Hang a stepper motor under the deck of a syringe pump, where it drives a screw above the deck by toothed belt. Datum: the deck's underside, straight above the shaft; x runs along the shaft from the motor's front face, y sideways. All in mm.

- Motor: NEMA 17, 42.3 square, 0.3 kg centred near x -20, axis 32.5 below the deck; spigot 22 across and 2 high; four M3 threads on a 31 square.
- The motor must shift 1.5 up and down from there to slacken and tension the belt, which pulls it upward with 30 N at x 15.
- Four M4 screws pass up through the deck at x 11 and 24, y ±20.
- Deck window: x 9.5 to 27, y ±14. A pulley 25 across is put up through it after this part is fitted, and then still hangs 1 below the deck from x 10.5.
- The deck is flat to x 30.5; a circuit board lies 74.9 below.
- Dry indoor air.
- 1,000 a year, hand tools for assembly.

The motor face stands square to the deck, so a single right-angle bend joins the two. I laser-cut and fold the bracket from 2 mm DC01 steel and zinc-plate it. Steel tilts only a third as far as aluminium of the same thickness, which keeps the pulleys in line.

The belt pulls 14 mm in front of the upright leg's middle, and the motor's 3 N hangs 21 mm behind it: 30 × 14 + 3 × 21 = 483 N mm. Across the upper motor slots, 44.2 mm of metal remains, so the bending stress is 483 / (44.2 × 2² / 6) = 16 MPa, far below yield.

The upright leg has four 3.4 mm slots for the motor screws and a 22.5 mm slot for the spigot. All are 3 mm longer than wide, which gives the 1.5 mm each way for the belt.

The top leg is a fork with a 28 mm gap starting at x 9.5, so the pulley passes through and then runs 1 mm clear. I leave the end open, since a bridge beyond the window would be only 2.5 mm wide. Each 11.5 mm prong has two 4.5 mm holes for the deck screws.

The part in build123d (millimetres):

```python
"""Motor bracket."""

from build123d import *

DECK_Z = 96
SHEET = 1.5
BEND_R = 1.5
M3_CLEAR = 3.4
M4_CLEAR = 4.5
AXIS_H = 10
AXIS_Z = DECK_Z + AXIS_H
MOUNT_Y = 20
DRIVE_X = 195.5
DRIVE_MOUNTS = (7.5, 20.5)
POCKET_X = 6
CENTRES = 44
MOTOR_X = 192
MOTOR_Z = AXIS_Z - CENTRES
MOTOR_HOLES = 31
PILOT_D = 22
BRACKET_L, BRACKET_HALF, BRACKET_DROP, BRACKET_T, TENSION = 29.5, 25.5, 55.5, 2, 3
BRACKET_Z = DECK_Z - SHEET
BELT_WINDOW = (DRIVE_X + POCKET_X, 219, 14)  # from x, to x, half width; pulley and belt pass through it


def both(*ys):
    return [side * y for y in ys for side in (-1, 1)]


def bent(*corners, sheet=SHEET, radius=BEND_R):
    """Section of a bent sheet, from the corners of its outer face in clockwise order."""
    with BuildSketch() as section:
        with BuildLine():
            FilletPolyline(*corners, radius=radius + sheet)
            offset(amount=sheet, side=Side.RIGHT)
        make_face()
    return section.sketch


def motor_slots():
    """Slots about the motor's axis, in y and z; they let it move down to tension the belt."""
    with BuildSketch() as slots:
        SlotCenterToCenter(TENSION, PILOT_D + 0.5, rotation=90)
        with GridLocations(MOTOR_HOLES, MOTOR_HOLES, 2, 2):
            SlotCenterToCenter(TENSION, M3_CLEAR, rotation=90)
    return slots.sketch


def bracket_openings():
    """The top leg's screw holes, and its fork round the belt."""
    with BuildSketch() as openings:
        with Locations([(DRIVE_X + x - MOTOR_X, y) for x in DRIVE_MOUNTS for y in both(MOUNT_Y)]):
            Circle(M4_CLEAR / 2)
        with Locations((BELT_WINDOW[0] - MOTOR_X + BRACKET_L / 2, 0)):
            RectangleRounded(BRACKET_L, 2 * BELT_WINDOW[2], 1)
    return openings.sketch


with BuildPart() as bracket:
    with BuildSketch(Plane.XZ):
        add(bent((0, -BRACKET_DROP), (0, 0), (BRACKET_L, 0), sheet=BRACKET_T, radius=BRACKET_T))
    extrude(amount=BRACKET_HALF, both=True)
    with BuildSketch():
        add(bracket_openings())
    extrude(amount=-BRACKET_T, mode=Mode.SUBTRACT)
    with BuildSketch(Plane.YZ):
        with Locations((0, MOTOR_Z - BRACKET_Z)):
            add(motor_slots())
    extrude(amount=BRACKET_T, mode=Mode.SUBTRACT)

result = bracket.part
```
